Outer half of a crawler's left side beam. Sizes in mm: ahead of the drive axis / above ground; "out" is from the track's middle plane.

- Inner half: meets it at out 0, top at 280.
- Four roller axles, 129 long with shims: 280, 460, 700, 950 / 105, each with an M12 screw from outside. Their ends bear in saddles 15 thick, welded inside the wall, so the screws carry no weight.
- Top roller, 130 × 96: 610 / 307, between lugs whose inner faces are 50 out.
- Idler: 1,226 / 195. Rim 280 × 22, treads 228 × 46. Goes back 50 for track changes, recoils 32.
- Track horns: 114 from the idler's axis; lower run up to 81 high.
- End plate: 200 ahead.
- Adjuster: 19 mm socket at 812 / 206. Its cover: two M6 screws 86 apart, centred 812 / 215.
- Instruction plate: 3 mm rivets, 188 × 113, centred 371 / 184.

A roller brings 3 kN, or 12 on a stone, shared by both halves. Mud. 250 a year.

The whole beam is a channel 145 wide and 190 deep. With legs longer than the web, the first leg would meet a straight punch at the second bend. So each half is one angle of 8 mm S355, laser cut and bent once, with a 30 degree bevel along the crown for a full weld.

The wall's inner face is 64.5 out, which fits the 129 mm axle packs. The lower edge, at 90, stays 9 mm above the horns.

The half slot in the crown is 26 wide, 3 more than the idler's tread. It ends at 1,050 ahead, which leaves 9 mm when the idler is 50 back for a track change. The well for the top roller is 144 long. Beside it only 22.5 mm of flange is left, where the usual 63 mm die for 8 mm plate needs about 45, so the well must be cut after the bend.

The nose is bevelled to let the track round. The horns' tips reach 27.5 out, past the slot's 26, so at full recoil they pass in front of its top corner. At 1,270 ahead this corner would be 114 mm from the idler's axis, just where the tips run, and they could touch. So it stands 8 mm further back, at 1,262, which is 109 mm from the axis and clears the tips by 5. The inner half needs its corner at 1,262 too, which is asked of its designer.

The 68 mm window takes the socket, and the cover's screws lie outside it.

CAD program (build123d, mm):

```python
"""Left outer beam."""

from math import radians, tan
from build123d import *

LEFT = 1
ROLLER_Z, ROLLER_YS = 105, (-280, -460, -700, -950)
TOP_ROLLER_Y = -610
CROSSBEAM_YS = (-310, -910)
CLEAR = {6: 6.6, 8: 9, 10: 11, 12: 13}  # clearance holes by thread
BEAM_W, BEAM_T, BEAM_BEND_R = 145, 8, 8
BEAM_BOTTOM_Z, BEAM_TOP_Z, BEAM_REAR_Y = 90, 280, -200
BEAM_INSIDE = BEAM_W - 2 * BEAM_T
NOSE_Y, NOSE_TOP_Y, NOSE_BOTTOM_Y, NOSE_ZS = -1293, -1262, -1232, (151, 241)  # the top corner clears the track's horns at full recoil
SLOT_W, SLOT_END_Y, SLOT_R = 52, -1050, 18
WELL_W, WELL_L, WELL_R = 100, 144, 8
WINDOW_D, WINDOW_Y, WINDOW_Z = 68, -812, 215
VENT_D, VENT_Z = 8, 171  # in the inner half only, for the crossbeams welded to it
ACCESS_SCREW_SPAN = 86
LABEL_L = 200
LABEL_H = 125
LABEL_Y = -371
LABEL_Z = 184
RIVET_D = 3
RIVET_INSET = 6
ROOT_GAP, ROOT_FACE, BEVEL_ANGLE = 1.5, 1.5, 30  # single V to ISO 9692-1 along the crown
BEND_Z = BEAM_TOP_Z - BEAM_T - BEAM_BEND_R
ACCESS_SCREWS = [(WINDOW_Y + way * ACCESS_SCREW_SPAN / 2, WINDOW_Z) for way in (-1, 1)]
LABEL_HOLES = [(a * (LABEL_L / 2 - RIVET_INSET), b * (LABEL_H / 2 - RIVET_INSET)) for a in (-1, 1) for b in (-1, 1)]
LABEL_RIVETS = [(LABEL_Y + a, LABEL_Z + b) for a, b in LABEL_HOLES]


def seam_section():
    """The groove between the two halves of a side beam, under y = 0."""
    root, mouth = ROOT_GAP / 2, ROOT_GAP / 2 + (BEAM_T - ROOT_FACE) * tan(radians(BEVEL_ANGLE))
    half = [(mouth, 0), (root, ROOT_FACE - BEAM_T), (root, -BEAM_T)]
    with BuildSketch() as section:
        Polygon(*[(-x, y) for x, y in half], *half[::-1], align=None)
    return section.sketch


wall_side = LEFT
outer = True
label = True

# The channel is too deep for the brake, so it is two bevelled angles, welded right through along the crown
wall = Plane.YZ.offset(wall_side * (BEAM_W - BEAM_T) / 2)
with BuildPart() as half:
    with BuildSketch(Plane.XZ.offset(-BEAM_REAR_Y)):
        for width, top, radius, mode in ((BEAM_W, BEAM_TOP_Z, BEAM_BEND_R + BEAM_T, Mode.ADD), (BEAM_INSIDE, BEAM_TOP_Z - BEAM_T, BEAM_BEND_R, Mode.SUBTRACT)):
            with Locations((0, top)):
                RectangleRounded(width, 2 * top, radius, align=(Align.CENTER, Align.MAX), mode=mode)
    extrude(amount=BEAM_REAR_Y - NOSE_Y)
    with BuildSketch(Plane.YZ):  # side outline with the bevelled nose
        Polygon((BEAM_REAR_Y, BEAM_BOTTOM_Z), (BEAM_REAR_Y, BEAM_TOP_Z), (NOSE_TOP_Y, BEAM_TOP_Z), (NOSE_TOP_Y, BEND_Z),
                (NOSE_Y, NOSE_ZS[1]), (NOSE_Y, NOSE_ZS[0]), (NOSE_BOTTOM_Y, BEAM_BOTTOM_Z), align=None)
        with Locations(*[(y, ROLLER_Z) for y in ROLLER_YS]):
            Circle(CLEAR[12] / 2, mode=Mode.SUBTRACT)
    extrude(amount=BEAM_W, dir=(wall_side, 0, 0), mode=Mode.INTERSECT)
    with BuildSketch(Plane.XY.offset(BEAM_TOP_Z)):  # idler slot and the top roller's well
        with Locations((0, NOSE_Y)):
            RectangleRounded(SLOT_W, 2 * (SLOT_END_Y - NOSE_Y), SLOT_R)
        with Locations((0, TOP_ROLLER_Y)):
            RectangleRounded(WELL_W, WELL_L, WELL_R)
    extrude(amount=-BEAM_T, mode=Mode.SUBTRACT)
    extrude(Plane.XZ * Pos(0, BEAM_TOP_Z) * seam_section(), -NOSE_Y, dir=(0, -1, 0), mode=Mode.SUBTRACT)
    with BuildSketch(wall):
        if outer:
            with Locations((WINDOW_Y, WINDOW_Z)):
                Circle(WINDOW_D / 2)
            with Locations(*ACCESS_SCREWS):
                Circle(6 / 2)  # M6
        else:
            with Locations(*[(y, VENT_Z) for y in CROSSBEAM_YS]):
                Circle(VENT_D / 2)
        if label:
            with Locations(*LABEL_RIVETS):
                Circle(RIVET_D / 2)
    extrude(amount=BEAM_T, both=True, mode=Mode.SUBTRACT)

result = half.part
```
